A vane on the carriage of a linear slide has to interrupt the light of three fixed slot sensors as it passes at 1.35 m/s. It mounts on the carriage's flat side at two M4 threads 36 mm apart, and from that face and the line of those threads, the sensors' 5 mm wide slots are centred 6.7 mm outward and open upward, from 25.3 mm down to a floor at 34.3 mm, while the carriage's side ends 12.5 mm below the threads. The home sensor has to stay covered from 40 mm before the limit switch, through 18 mm to the buffer and its 10 mm of squeeze; one vane is fitted per slide, 600 a year, in a dry workshop.

The covered distance gives the length: 40 + 18 + 10 = 68 mm. There is nothing to spare in that, so the sensors must be set with care.

Laser-cut DC01 sheet, 2 mm thick, is opaque and stiff enough for a free edge, and zinc plating protects it. Two opposite 30 degree bends shift the lower part outward by 5.7 mm, which puts the middle of the sheet on the slots' centre. Each side then has 1.5 mm of air.

The tip reaches 31.5 mm below the screws. It dips 6.2 mm into the slots and stays 2.8 mm above their floor. The first bend starts about 9 mm below the screws, so the sheet lies flat under their heads. Holes of 4.5 mm take the M4 screws, and the corners are rounded to 2 mm.

The model, in CadQuery:

```python
"""Sensor flag.

Y points up and Z outward. The origin is on the carriage's side, midway between the two threads.
"""

import math
import cadquery as cq

BOTH = (-1, 1)
CLEAR = {3: 3.4, 4: 4.5, 5: 5.5, 6: 6.6}
WIDTH = 178
HALF = WIDTH / 2
CARRIAGE_W = 184
SIDE_HOLE_X = (58, 94)
SENSOR_W = 13.4
HOLDER_T = 3
SENSOR_Y = HALF + HOLDER_T + SENSOR_W / 2
FLAG_W, FLAG_T, FLAG_R, FLAG_ANGLE, FLAG_CORNER = 68, 2, 2, 30, 2
FLAG_TOP, FLAG_KNEE, FLAG_TIP = 6, -10, -31.5  # from its screws
FLAG_OFFSET = SENSOR_Y - CARRIAGE_W / 2 - FLAG_T / 2
FLAG_HOLE_X = (SIDE_HOLE_X[1] - SIDE_HOLE_X[0]) / 2


ankle = FLAG_KNEE - FLAG_OFFSET / math.tan(math.radians(FLAG_ANGLE))
shift = FLAG_T * math.tan(math.radians(FLAG_ANGLE / 2))
section = [(FLAG_TOP, 0), (FLAG_KNEE, 0, FLAG_R + FLAG_T), (ankle, FLAG_OFFSET, FLAG_R), (FLAG_TIP, FLAG_OFFSET), (FLAG_TIP, FLAG_OFFSET + FLAG_T),
           (ankle + shift, FLAG_OFFSET + FLAG_T, FLAG_R + FLAG_T), (FLAG_KNEE + shift, FLAG_T, FLAG_R), (FLAG_TOP, FLAG_T)]
flag = cq.Workplane("YZ").polyline([c[:2] for c in section]).close().extrude(FLAG_W / 2, both=True)
for y, z, radius in [c for c in section if len(c) > 2]:
    flag = flag.edges(cq.selectors.NearestToPointSelector((0, y, z))).fillet(radius)
flag = flag.edges("|Z").fillet(FLAG_CORNER)
flag = (
    flag.copyWorkplane(cq.Workplane("XY", origin=(0, 0, FLAG_T)))
    .pushPoints([(s * FLAG_HOLE_X, 0) for s in BOTH])
    .hole(CLEAR[4], FLAG_T)
)

result = flag
```
